The operator of a bench machine works its mouse on a small shelf below the keyboard. Datum: the shelf's middle, underside; x right, y back, in mm.

- It lies on a steel hanger that covers x -30 to 90, from y 5 backwards, and is held from below by two M4 screws at x -10 and 70, y 17. They reach 4 into the shelf.
- The keyboard shelf's underside is 90 above the datum, with a bearer 20 deep below it at x -72 to -52; the hand needs at least 70.
- The front of the hanger's upright is at y 95.
- A mouse needs about 230 x 165 of smooth surface and must not slide off.
- A hand may lean on the front edge with 100 N.
- 200 a year.

The top must stay smooth, so the screws need blind threads from below, and these set the thickness. The plate is 10 mm, and its top is milled down by 2 mm inside a 5 mm rim that stops the mouse. The holes are 6.4 mm deep, which leaves 1.6 mm of metal over them.

Milling from 6061-T6 makes dish, rim and threads in one piece; a bent sheet would need nuts. A powder coat finishes it.

At 246 x 180 mm, the shelf offers 236 x 170 mm within the rim, and 80 mm of height for the hand. Under the bearer, only 90 - 10 - 20 = 60 mm are left, which misses the 70 mm that the hand needs. The hanger's upright must be made 10 mm taller, which lowers the shelf and gives 70 mm there; the model still has the shelf at its old height. A hand at the front edge tips it about the hanger's edge: 100 N x 95 / 12 = 0.8 kN, shared by two M4 threads. The corners have 22 mm radii, kind to a passing arm. The floor within the rim is plain, so the full 236 x 170 mm is smooth, and the mouse has the 230 x 165 mm that it needs. Three decorative grooves, 3 mm wide and 0.5 mm deep, would leave no whole field larger than about 181 x 96 mm.

CAD program (CadQuery, mm):

```python
"""Mouse shelf."""

import cadquery as cq

SIDES = (-1, 1)
MOUSE_SHELF = (246, 180)
MOUSE_AT = (100, -117, -90)
SHELF_PLATE_T = 10
SHELF_RIM = 5
SHELF_DISH = 2
SHELF_R = 22
MOUSE_HANGER_X = 130
MOUSE_SCREWS = (40, -48, -100)

MOUSE_SHELF_SCREWS = [(MOUSE_HANGER_X + s * MOUSE_SCREWS[0], MOUSE_SCREWS[2]) for s in SIDES]


def holes(d, spots, depth):
    return cq.Workplane("XY").pushPoints(spots).circle(d / 2).extrude(depth)


def dished_shelf(size, screws):
    plate = cq.Workplane("XY").rect(*size).extrude(SHELF_PLATE_T).edges("|Z").fillet(SHELF_R)
    dish = (
        cq.Workplane("XY", origin=(0, 0, SHELF_PLATE_T - SHELF_DISH))
        .rect(size[0] - 2 * SHELF_RIM, size[1] - 2 * SHELF_RIM)
        .extrude(SHELF_DISH)
        .edges("|Z")
        .fillet(SHELF_R - SHELF_RIM)
    )
    return plate.cut(dish).cut(holes(4, screws, 5.2)).cut(holes(3.3, screws, 6.4))


result = dished_shelf(MOUSE_SHELF, [(x - MOUSE_AT[0], y - MOUSE_AT[1]) for x, y in MOUSE_SHELF_SCREWS])
```
